The open lower body of a small desk car that pupils make up by hand from flat-packed parts. Lengths run from the axle, heights down from the lid's top face, which ends flush with the rim.

- Two servos are pushed outward from inside, without screws. Case 23.2 x 12.5 mm, its middle 5.35 mm ahead of the shaft; 32.3 mm flanges bear on inner wall faces 80 mm apart. Shafts 12.5 mm down. Torque 0.07 N·m each, or 0.087 N·m when only one is stalled.
- Wheel hubs start 9.5 mm outside those faces.
- At their folds the lid's skirts are 79 mm wide outside, from 115.5 mm ahead to 37.5 mm behind. Below the folds, those at the sides, tip and tail spring out against the walls, and their rub alone holds the lid, with some 5 N. The front is 16.7 mm wide and widens at 45°. The slanted skirts reach 22.9 mm down and must find a seat.
- Flat floor for a 24.6 x 53 mm battery holder, centred 76 mm ahead.
- The nose slides on the desk.
- 2,000 a year.

The tray has to pack flat, hold two servos without screws and seat a lid. I use 2 mm greyboard, cut and scored on a steel-rule die, with six walls folded up. One stroke places the servo windows and the scores together.

Outside it is 158 x 84 x 25 mm. That leaves 80 mm between the side walls for the servo flanges, and 0.5 mm round the lid's folds at the sides, tip and tail. Below them its skirts spring out across that gap and rub on the walls. The nose follows the lid's 45° taper.

Each window is 23.3 x 12.6 mm, 0.1 mm over the case, so its edges take the torque: 0.087 N·m over 23 mm is about 4 N. It leaves 6.2 mm of wall above, and its lower edge stays 2.2 mm clear of the fold.

The folds are 2 mm inside and 4 mm outside radius. The slanted lid skirts land in the inner curve, and the outer curve lets the nose slide. The corners stay open for taping.

CAD program (build123d, mm):

```python
"""Tray. x runs from the nose tip to the tail, y across, z up from the underside; the axle is at x = 118, z = 12.5, and the rim at z = 25."""

import math
from build123d import *

CARD = 2
FOLD_R = CARD
FOLD_OUT = FOLD_R + CARD
SEAM, RELIEF = 0.1, 0.2  # a wall's end, and a fold's, stop this short of the corner
LENGTH, WIDTH, HEIGHT, TIP = 158, 84, 25, 21  # the tray outside; the nose tapers at 45 degrees
AXLE_X, AXLE_Z = 118, HEIGHT / 2
SERVO_L = 23.2
SERVO_W = 12.5
SERVO_OFF = (SERVO_L - SERVO_W) / 2  # from the case's middle to its shaft
SERVO_X = AXLE_X - SERVO_OFF
WINDOW_L, WINDOW_H = SERVO_L + 0.1, SERVO_W + 0.1  # takes a 9 g servo's case and its torque


def hexagon(front, rear, width, tip):
    """The shell's plan, anticlockwise from the left corner of the tip."""
    half = [(front, -tip / 2), (front + (width - tip) / 2, -width / 2), (rear, -width / 2)]
    return [Vector(x, y) for x, y in half + [(x, -y) for x, y in half[::-1]]]


def sides(plan):
    """For each side of a plan: its plane (at its middle, x outward, y up), its length, and tan(half the turn) at its start and end."""
    ways = [b - a for a, b in zip(plan, plan[1:] + plan[:1])]
    turns = [math.tan(math.radians(ways[i - 1].get_angle(way)) / 2) for i, way in enumerate(ways)]
    return [(Plane(plan[i] + way / 2, x_dir=(way.Y, -way.X, 0), z_dir=-way), way.length, turns[i], turns[(i + 1) % len(plan)]) for i, way in enumerate(ways)]


def mitres(plan):
    """At each corner, the outward step that moves both of its sides by 1."""
    return [plane.x_dir + plane.z_dir * start for plane, _, start, _ in sides(plan)]


def inset(plan, by):
    return [corner - mitre * by for corner, mitre in zip(plan, mitres(plan))]


TRAY_PLAN = inset(hexagon(0, LENGTH, WIDTH, TIP), CARD)  # along the walls' inner faces
TRAY_WALLS = [(90, HEIGHT - FOLD_OUT)] * len(TRAY_PLAN)  # for each side, the fold's angle and the straight length beyond it


def folded_box(plan, walls):
    """A floor on z = 0 with a wall folded up along each side of the plan; the corners stay open."""
    with BuildPart() as box:
        with BuildSketch():
            Polygon(*inset(plan, FOLD_R), align=None)
        extrude(amount=CARD)
        for (plane, length, start, end), (angle, leg) in zip(sides(plan), walls):
            centre = plane.location * Pos(-FOLD_R, FOLD_OUT)
            with BuildSketch(centre * Pos(0, 0, length / 2 - FOLD_R * start - RELIEF)):
                Circle(FOLD_OUT)
                Circle(FOLD_R, mode=Mode.SUBTRACT)
                Polygon((0, 0), (0, -2 * FOLD_OUT), Vector(0, -2 * FOLD_OUT).rotate(Axis.Z, angle), align=None, mode=Mode.INTERSECT)
            extrude(amount=FOLD_R * (start + end) + 2 * RELIEF - length)
            with BuildSketch(centre * Rot(0, 0, angle)):
                with Locations((0, -FOLD_OUT)):
                    Rectangle(leg, CARD, align=Align.MIN)
            extrude(amount=length / 2 - SEAM, both=True)
    return box.part


box = folded_box(TRAY_PLAN, TRAY_WALLS)
with BuildPart() as tray:
    add(box)
    with Locations((SERVO_X, 0, AXLE_Z)):
        Box(WINDOW_L, WIDTH, WINDOW_H, mode=Mode.SUBTRACT)

result = tray.part
```
